A small camera module, 14 mm square, lies flush in a pocket in the flat front of a drone's camera head, and a ring in front must keep it there and protect its lens. The flat is 28.8 mm across. From the optical axis, the lens is 10 mm in diameter and stands 3 mm out of the flat, and the head has pilot holes for 2.2 mm tapping screws 10.5 mm above and below. The head turns inside a bracket that leaves a 21 mm radius round an axis 9 mm behind the flat. Fifty a year are needed, for use in rain and dust.

The ring covers the pocket's edges, so it traps the module with two screws and no glue. It is 28 mm across, just inside the head's flat, and 3 mm thick. On its 0.5 mm gasket it stands 0.5 mm past the lens, so the lens isn't the first thing to be knocked.

Its 10.5 mm bore centres on the lens. Toward the front the bore flares at 45° to 13.5 mm. As the ring stands past the lens, a straight bore could cut off light that comes to the lens's edge at more than 27° from the axis; the flare lets it in up to 74°. The two 2.6 mm holes lie outside the flare, where the screws' heads find a flat seat.

The outer front edge has a 0.8 mm chamfer. With its gasket and screws the ring stays within 19 mm of the tilt axis, clear of the bracket.

A bare ring wouldn't keep rain and dust out of the pocket: they would pass the 0.25 mm gap round the lens and creep in under the ring. So the screws press it on a soft silicone gasket, cut from 0.5 mm sheet and 28 mm across, with a 9.5 mm hole that grips the lens and two 2.2 mm holes for the screws. The gasket lies on the head and on the module's face, and closes the joint between them.

It is a round piece, so it is turned from 6061 bar, which stands weather and knocks, and then drilled in a jig.

The model, in CadQuery:

```python
"""Camera bezel. A silicone gasket, 0.5 thick, lies under z = 0."""

import cadquery as cq

CLEAR = {2.2: 2.6, 2.9: 3.4, 3: 3.4, 4: 4.5, 5: 5.5, 6: 6.6}
OPTIC_D = 10
BEZEL_D, BEZEL_T, BEZEL_SCREW_Z = 28, 3, 10.5


def half_section(points):
    """The half section of a round piece, from (diameter, place along the axis)."""
    return cq.Workplane("XZ").polyline([(d / 2, z) for d, z in points]).close()


BEZEL_SCREWS = [(0, -BEZEL_SCREW_Z), (0, BEZEL_SCREW_Z)]
BEZEL_OUT = [(BEZEL_D, 0), (BEZEL_D, BEZEL_T - 0.8), (BEZEL_D - 1.6, BEZEL_T)]
BEZEL_IN = [(OPTIC_D + 3.5, BEZEL_T), (OPTIC_D + 0.5, BEZEL_T - 1.5), (OPTIC_D + 0.5, 0)]

bezel = half_section(BEZEL_OUT + BEZEL_IN).revolve(360, (0, 0), (0, 1))
screw_holes = (
    cq.Workplane("XY")
    .pushPoints(BEZEL_SCREWS)
    .circle(CLEAR[2.2] / 2)
    .extrude(BEZEL_T)
)

result = bezel.cut(screw_holes)
```
